Each side panel of a warehouse vehicle has a long open slot, z 110 to 142 mm above the floor and y ±266 from the drive axle, and fingers put through it must not reach the turning drive wheel. Counting x from the vehicle's middle, the panel's inner face is at 297 mm and the tyre's outer face at 265, with the wheel's screw heads reaching 268; the chassis wall between them is open from y −243 to 243 and z 72 to 190, and closes the slot beyond that. A hand switch with a round head of up to 28 mm sits at z 126, at y −216 on one side and y 216 on the other, its knob reaching from x 268 out to 286, and must stay usable through the slot and in place when the panel is taken off. The switch at y −216 is held by two screws 22 mm from its middle, whose heads reach x 270.2; 600 guards are needed a year.

A flat plate behind the slot would bury the switch, so the guard is a pan that reaches in past the knob. It is 2 mm aluminium 5052, cut by laser, folded and powder coated.

The pan's back lies at x 271, 6 mm clear of the tyre and 3 mm clear of the wheel's screw heads. The switch's two screw heads come closer: it clears them by 0.8 mm. Its height of 52 mm covers the slot with 10 mm to spare above and below. It is 480 mm long and passes through the wall's opening with 3 mm at each end; beyond that the wall itself closes the slot. End flaps shut the pan and leave slits of 3 mm, too narrow for a finger.

Flanges 20 mm high run along the top and bottom and are bonded to the panel's inside, so no screws show and the guard comes off with the panel. A 31 mm hole lets it slide over the switch's head. The hole is at one end only, and the same piece turned round serves the other side.

CAD program (CadQuery, mm):

```python
"""Wheel guard. The dark pan behind the side slot shuts the chassis wall's opening to fingers. It comes off with its panel, over the knob of a switch at one end."""

import cadquery as cq

HALF_W = 300
SKIN = 3
GUARD_X, GUARD_Z, GUARD_END, GUARD_FLANGE, GUARD_HOLE = 273, (100, 152), 240, 20, 31
SWITCH_Y = 216
WALL_X = HALF_W - SKIN  # outer face
THIN = 2


def rounded(body, places, r):
    """Fillet the edges whose middles are at these places."""
    edges = [body.edges(cq.selectors.NearestToPointSelector(p)).val() for p in places]
    return body.newObject(edges).fillet(r)


(low, high), lip = GUARD_Z, WALL_X - 0.5
middle = (low + high) / 2
back = GUARD_X - THIN
flange = WALL_X - THIN

pan = (
    cq.Workplane("XZ")
    .polyline([
        (WALL_X, low - GUARD_FLANGE), (WALL_X, low), (GUARD_X, low),
        (GUARD_X, high), (WALL_X, high), (WALL_X, high + GUARD_FLANGE),
        (flange, high + GUARD_FLANGE), (flange, high + THIN), (back, high + THIN),
        (back, low - THIN), (flange, low - THIN), (flange, low - GUARD_FLANGE),
    ])
    .close()
    .extrude(GUARD_END - 2 * THIN, both=True)
)
pan = rounded(pan, [(WALL_X, 0, low), (WALL_X, 0, high), (back, 0, low - THIN), (back, 0, high + THIN)], 2 * THIN)
pan = rounded(pan, [(GUARD_X, 0, low), (GUARD_X, 0, high), (flange, 0, low - THIN), (flange, 0, high + THIN)], THIN)

inside = GUARD_END - THIN
ends = (
    cq.Workplane("XY", origin=(0, 0, middle))
    .polyline([
        (lip, GUARD_END), (back, GUARD_END), (back, -GUARD_END), (lip, -GUARD_END),
        (lip, -inside), (GUARD_X, -inside), (GUARD_X, inside), (lip, inside),
    ])
    .close()
    .extrude((high - low) / 2 - 3, both=True)
)
ends = rounded(ends, [(back, y, middle) for y in (-GUARD_END, GUARD_END)], 2 * THIN)
ends = rounded(ends, [(GUARD_X, y, middle) for y in (-inside, inside)], THIN)

knob_hole = (
    cq.Workplane("YZ", origin=(GUARD_X, -SWITCH_Y, middle))
    .circle(GUARD_HOLE / 2)
    .extrude(-THIN)
)

result = pan.union(ends).cut(knob_hole)
```
